- Gives a rotomoulded disinfectant tank a threaded outlet, from which the valve can be unscrewed for cleaning.
- Datum: underside of the tank, on the outlet's axis.
- Tank: HDPE, wall 4, drilled Ø30, flat for 30 round the axis. It must drain down to its floor.
- Valve: M24 x 1.5 male thread, entering from below and ending at z = 1.5. Its shoulder ends at z = −10 and presses a flat seal, Ø24 x Ø30, squeezed to 2 thick.
- Load: 200 mm of liquid, plus a 30 mm spanner at each service.
- The joint to the tank must stay tight for the tank's life.
- One per tank, 300 tanks a year.

Hardly any glue holds on polyethylene, and a 4 mm wall is too thin for a thread that is undone at each service. So the boss is HDPE like the tank and is spin-welded to it. Being round, it is turned and tapped from rod.

A Ø29.8 pilot, 3 mm high, centres it in the tank's hole while it spins. The pilot ends 1 mm below the tank's inner floor, so it holds no liquid back. The weld is the ring between the pilot and the Ø40 outside, about 5 mm wide.

The boss is 8 mm high below the tank, which puts its face 2 mm from the valve's shoulder, as the seal asks. HDPE is soft, so the thread runs on up through the pilot and is 9.5 mm long. The valve's thread fills 8 mm of it, about five turns. At the mouth it is relieved to Ø26 for 1.5 mm, which keeps the first turn clear of the sealing face.

The part in build123d (millimetres):

```python
"""Valve boss. z = 0 is the underside of the tank, to which it is spin-welded. Its bore is M24 x 1.5."""

from build123d import *

VALVE_HOLE = 30
BOSS_D = 40
BOSS_H = 8
BOSS_PILOT = 3
BOSS_MOUTH = (26, 1.5)
VALVE_THREAD = 24


def half_section(*points):
    """Half of a round piece, as (radius, z); a third number rounds that corner."""
    with BuildSketch(Plane.XZ) as section:
        Polygon(*[p[:2] for p in points], align=None)
        for r, z, corner in (p for p in points if len(p) == 3):
            fillet(section.vertices().sort_by_distance((r, z, 0))[0], corner)
    return section.sketch


r, pilot, bore = BOSS_D / 2, VALVE_HOLE / 2 - 0.1, VALVE_THREAD / 2
mouth, start = BOSS_MOUTH[0] / 2, BOSS_MOUTH[1] - BOSS_H
with BuildPart() as boss:
    revolve(half_section((bore, start), (mouth, start), (mouth, -BOSS_H), (r - 1, -BOSS_H), (r, 1 - BOSS_H), (r, 0), (pilot, 0), (pilot, BOSS_PILOT), (bore, BOSS_PILOT)), Axis.Z)

result = boss.part
```
